This part closes the underside of an aircraft wing's centre section, 1,240 mm in span. The datum is the leading edge on the centreline. The outer surface follows an aerofoil of 222 mm chord, 33.8 mm thick with 1.5% camber and a 2.6 mm trailing edge, and meets an upper skin at both edges. Ribs and foam blocks support it from inside. Eight 12 mm spacers pass through, 24 and 150 mm aft, 52 and 462 mm to each side. A loom rises from the fuselage between 62 and 124 mm aft, between two ribs whose inner faces are 44 mm out. On each side six leads, up to 4.5 mm thick, leave at 45° between 70 and 124 mm aft, 452 mm out. Air pressure reaches 1.3 kPa. Make 60 a year for rain and sun.

A long, open shell with a smooth outside suits sheet forming. I use PC in a hollow tool, so the tool shapes the face that the air meets, and then rout the openings and paint it. The section has no undercut.

The skin is 1.2 mm thick. The foam and ribs hold it against buckling, so more thickness would mostly add weight.

The eight spacer holes are 13 mm, which leaves 0.5 mm all round. The middle window is 70 × 84 mm with 8 mm corners; its sides stop 2 mm short of the ribs. Each outer slot is 58 × 9 mm. A 4.5 mm lead at 45° through the 1.2 mm skin takes 6.4 + 1.2 = 7.6 mm of that width, and the length passes all six leads side by side. The skin stops 0.08 mm short of the seam at the leading edge.

CAD program (FreeCAD, mm):

```python
"""Centre skin lower."""

import math
import FreeCAD as App
import Part
from FreeCAD import Vector

SIDES = (1, -1)  # port, starboard
SEAM = 0.08  # each shell stops this far short of a seam
BEAM_Y = 52
JOINT_Y = 620
SKIN = 1.2
CAMBER = 0.015
ROOT = (0, 222, 33)
WING_BOLT_XS = (-24, -150)
HARD_T = 15.875
WINDOW_X = -99
WINDOW = (58, 16)
BOOM_Y = 462
FEED_X = -97
FEED_Y, FEED_SLOT_W = 10.3, 9  # the leads pass the wing's skin beside the rib


def curve(points):
    spline = Part.BSplineCurve()
    spline.interpolate(Points=points, Parameters=[float(k) for k in range(len(points))])
    return spline.toShape()


def closed(*runs):
    """Curves through each run of points, joined end to end by straight lines."""
    edges = []
    for run, after in zip(runs, runs[1:] + runs[:1]):
        edges.append(curve(run))
        edges.append(Part.makeLine(run[-1], after[0]))
    return Part.Wire(edges)


def foil(section, s, camber=CAMBER, edge=SKIN + SEAM):
    """A point of a four-digit aerofoil: s runs from -1 at the trailing edge below, round the nose, to 1 above."""
    nose, chord, thick = section
    u = s * s
    half = 5 * thick * (0.2969 * abs(s) - 0.126 * u - 0.3516 * u ** 2 + 0.2843 * u ** 3 - 0.1036 * u ** 4) + edge * u
    return Vector(nose - u * chord, 0, math.copysign(half, s) + 4 * camber * chord * u * (1 - u))


def foil_run(section, s0, s1, inset=0.0, count=24):
    points = []
    for k in range(count + 1):
        s = s0 + (s1 - s0) * k / count
        along = foil(section, s + 1e-4) - foil(section, s - 1e-4)
        along.normalize()
        points.append(foil(section, s) - Vector(along.z, 0, -along.x) * inset)
    return points


def skin(y0, y1, side):
    outer, inner = (foil_run(ROOT, 0, side, inset, 14) for inset in (0, SKIN))
    outer[0], inner[0] = (Vector(p.x, 0, side * SEAM) for p in (outer[0], inner[0]))
    inner[-1] = Vector(outer[-1].x, 0, side * SEAM)
    profile = Part.Face(closed(outer, inner[::-1]))
    return profile.translated(Vector(0, y0, 0)).extrude(Vector(0, y1 - y0, 0))


def slot(x, y, length, width, z, height):
    r = width / 2
    h = length / 2 - r
    wire = Part.Wire([
        Part.makeLine(Vector(x - h, y - r, z), Vector(x + h, y - r, z)),
        Part.Arc(Vector(x + h, y - r, z), Vector(x + h + r, y, z), Vector(x + h, y + r, z)).toShape(),
        Part.makeLine(Vector(x + h, y + r, z), Vector(x - h, y + r, z)),
        Part.Arc(Vector(x - h, y + r, z), Vector(x - h - r, y, z), Vector(x - h, y - r, z)).toShape(),
    ])
    return Part.Face(wire).extrude(Vector(0, 0, height))


WING_BOLTS = [(x, side * y) for y in (BEAM_Y, BOOM_Y) for side in SIDES for x in WING_BOLT_XS]


def centre_openings():
    """What is routed out of the centre wing's lower skin."""
    z, height = -30, 60
    cutters = [Part.makeCylinder(6.5, height, Vector(x, y, z)) for x, y in WING_BOLTS]
    length, width = WINDOW[0] + 12, 2 * BEAM_Y - HARD_T - 4
    window = Part.makeBox(length, width, height, Vector(WINDOW_X + 6 - length / 2, -width / 2, z))
    upright = [e for e in window.Edges if e.BoundBox.ZLength > height / 2]
    cutters.append(window.makeFillet(8, upright))
    for way in SIDES:
        cutters.append(slot(FEED_X, way * (BOOM_Y - FEED_Y), WINDOW[0], FEED_SLOT_W, z, height))
    return cutters


side = -1

result = skin(-JOINT_Y, JOINT_Y, side).cut(centre_openings())
Part.show(result)
```
